We need the deck of a small toy crane car, 20,000 a year, for indoor use. It ties everything together.

Datum: on the car's centre line, midway between the axles, x forward, y sideways.
- Below it, two side rails 2.5 mm thick stand at y = ±29.5. Each has two tabs 10 mm long at x = ±29.5.
- Above it, two mast plates 2.5 mm thick stand at y = ±2.75. Each has two tabs 7 mm long, at x = 24 and 36.
- All tabs are 2.3 mm high. A screw with a 4.4 mm head enters each from the deck's far face and must draw it tight.
- A battery holder, 58 x 32 mm, sits with its middle at x = -11.2. Two 2.3 mm tapping screws hold it, at x = 0.3 and -22.7 on the centre line.
- The tyres' inner faces are at y = ±35 and can wander 0.5 mm inward.

A child may lean on the middle with 50 N.

The tabs set the thickness. They are 2.3 mm high, so a 2.5 mm sheet leaves 0.2 mm for each screw to pull up before its head meets a tab. Plywood at that thickness is light and takes a screw thread.

I cut it by laser. There is no tooling, and the slots can follow the measured thickness of each batch of sheet. They are 2.5 mm wide, narrower than the 4.4 mm screw heads, which therefore bear on the wood at both sides.

The deck is 68 mm wide, which leaves 0.5 mm to a tyre that has wandered fully inward. It is 92 mm long and carries the whole holder and the mast's foot.

With 50 N in the middle, the weakest line runs along the mast slots: 25 x 28 = 700 N mm on 75 mm of wood, about 9 MPa. The holder's screws cut their thread in 1.8 mm holes. The outline has bevelled corners, shallow notches and a short nose.

The model, in OpenSCAD:

```openscad
// Deck.

$fn = 96;

PLY = 2.5;  // slots are as wide as the sheet, so this is set to what each batch measures
PILOT = 1.8;  // holes in which the holder's screws cut their thread
DECK_REAR = -44;
DECK_FRONT = 46;
DECK_HALF = 34;
DECK_CORNER = [7, 3];
REAR_NOTCH_DEPTH = 3;
REAR_NOTCH_HALF = 12;
NOSE_LENGTH = 2;
NOSE_HALF = 13;
SIDE_NOTCH_DEPTH = 2;
SIDE_NOTCH = [-2.5, 15.5];
NOTCH_RAMP = 3.5;
RAIL_Y = 29.5;
RAIL_TAB_X = 29.5;
RAIL_TAB = 10;
MAST_X = 30;
MAST_TAB_X = 6;
MAST_TAB = 7;  // tabs
WASHER_H = 0.5;
MAST_Y = PLY + WASHER_H / 2;  // the middle of each plate
HOLDER_X = -11.2;  // the holder's middle; leaves a gap before the mast's foot for one of the battery leads
HOLDER_SCREW_X = 11.5;

// A whole outline from its +y half.
function about_x(half) =
    concat(half, [for (i = [len(half) - 1 : -1 : 0]) [half[i][0], -half[i][1]]]);

corner_x = DECK_CORNER[0];
corner_y = DECK_CORNER[1];
notch_y = DECK_HALF - SIDE_NOTCH_DEPTH;
outline = about_x([
    [DECK_FRONT + NOSE_LENGTH, NOSE_HALF], [DECK_FRONT, NOSE_HALF + NOTCH_RAMP],
    [DECK_FRONT, DECK_HALF - corner_y], [DECK_FRONT - corner_x, DECK_HALF],
    [SIDE_NOTCH[1] + NOTCH_RAMP, DECK_HALF], [SIDE_NOTCH[1], notch_y],
    [SIDE_NOTCH[0], notch_y], [SIDE_NOTCH[0] - NOTCH_RAMP, DECK_HALF],
    [DECK_REAR + corner_x, DECK_HALF], [DECK_REAR, DECK_HALF - corner_y],
    [DECK_REAR, REAR_NOTCH_HALF + NOTCH_RAMP], [DECK_REAR + REAR_NOTCH_DEPTH, REAR_NOTCH_HALF]
]);

module deck() {
    linear_extrude(PLY)
        difference() {
            polygon(outline);
            for (x = [-RAIL_TAB_X, RAIL_TAB_X], y = [-RAIL_Y, RAIL_Y])
                translate([x, y])
                    square([RAIL_TAB, PLY], center = true);
            for (x = [-MAST_TAB_X, MAST_TAB_X], y = [-MAST_Y, MAST_Y])
                translate([MAST_X + x, y])
                    square([MAST_TAB, PLY], center = true);
            for (x = [-HOLDER_SCREW_X, HOLDER_SCREW_X])
                translate([HOLDER_X + x, 0])
                    circle(d = PILOT);
        }
}

deck();
```
